The guard rails of a small robot are aluminium tubes, 16 mm outside and 10 mm inside, and their rear ends are open. This part closes such an end, keeps out mud and water and covers the cut edge, so that it neither scratches door frames nor cuts hands. It gets knocked and scraped whenever the robot backs into something, and it must stay in place without being looked after. Nothing stands close behind it. Make 80 a year.

Knocks and scraping call for a tough plastic that gives a little and leaves no marks, so I choose nylon PA6. For 80 small round pieces a year a mould is not worth making, and a lathe turns them from rod.

The spigot is 9.8 mm in diameter and 14 mm long. That leaves 0.1 mm all round for adhesive in the 10 mm bore, and a length of well over one diameter keeps a sideways knock from levering it out. Its end has a 1 mm chamfer to start it in the tube.

The head is 17 mm across, so it stands 0.5 mm proud of the tube all round and covers the sawn edge. It is 13 mm long and narrows in two tapers to 8 mm. The robot therefore slides off a corner when it backs into one, where a flat end would catch.

The part in build123d (millimetres):

```python
"""Rear plug."""

import math
from build123d import *

RAIL_D = 16
RAIL_WALL = 3
RAIL_PLUGS = (13, 37)


def sin(angle):
    return math.sin(math.radians(angle))


def cos(angle):
    return math.cos(math.radians(angle))


def polar(radius, angle, centre=(0, 0)):
    return centre[0] + radius * cos(angle), centre[1] + radius * sin(angle)


def wrap_edges(circles):
    """Tangents and arcs anticlockwise round (x, y, radius); radius 0 is a corner, a negative one a hollow."""
    normals = []
    for (ax, ay, ar), (bx, by, br) in zip(circles, circles[1:] + circles[:1]):
        normals.append(math.degrees(math.atan2(by - ay, bx - ax) + math.asin((ar - br) / math.hypot(bx - ax, by - ay))) - 90)
    edges = []
    for k, (x, y, r) in enumerate(circles):
        start, stop, (bx, by, br) = normals[k - 1], normals[k], circles[(k + 1) % len(circles)]
        sweep = (stop - start) % 360 - 360 * (r < 0)
        if r:
            edges.append(Edge.make_three_point_arc(*(polar(r, start + sweep * f, (x, y)) for f in (0, 0.5, 1))))
        edges.append(Edge.make_line(polar(r, stop, (x, y)), polar(br, stop, (bx, by))))
    return edges


def wrap(*circles):
    return Face(Wire(wrap_edges(list(circles))))


def outline(*corners):
    """A polygon through (x, y) or (x, y, corner radius)."""
    if sum(a[0] * b[1] - a[1] * b[0] for a, b in zip(corners, corners[1:] + corners[:1])) < 0:
        corners = corners[::-1]
    circles = []
    for k, corner in enumerate(corners):
        here, radius = Vector(corner[:2]), corner[2] if len(corner) > 2 else 0
        back, ahead = ((Vector(corners[j % len(corners)][:2]) - here).normalized() for j in (k - 1, k + 1))
        centre = here + (back + ahead) * (radius / abs(back.cross(ahead).Z) if radius else 0)
        circles.append((centre.X, centre.Y, math.copysign(radius, ahead.cross(back).Z)))
    return wrap(*circles)


def turned(*corners, mode=Mode.ADD):
    """Revolves (diameter, z) or (diameter, z, chamfer) about z."""
    points, profile = [Vector(c[0] / 2, c[1]) for c in corners], []
    for k, corner in enumerate(corners):
        ends = [points[k] + (points[j % len(points)] - points[k]).normalized() * corner[2] for j in (k - 1, k + 1)] if len(corner) > 2 else [points[k]]
        profile += [(p.X, p.Y) for p in ends]
    revolve(Plane.XZ * outline(*profile), Axis.Z, mode=mode)


length = RAIL_PLUGS[0]

spigot = RAIL_D - 2 * RAIL_WALL - 0.2
with BuildPart() as part:
    turned((0, -14), (spigot, -14, 1), (spigot, 0), (RAIL_D + 1, 0), (RAIL_D + 1, length - 6), (RAIL_D - 2, length - 2), (RAIL_D - 8, length), (0, length))

result = part.part
```
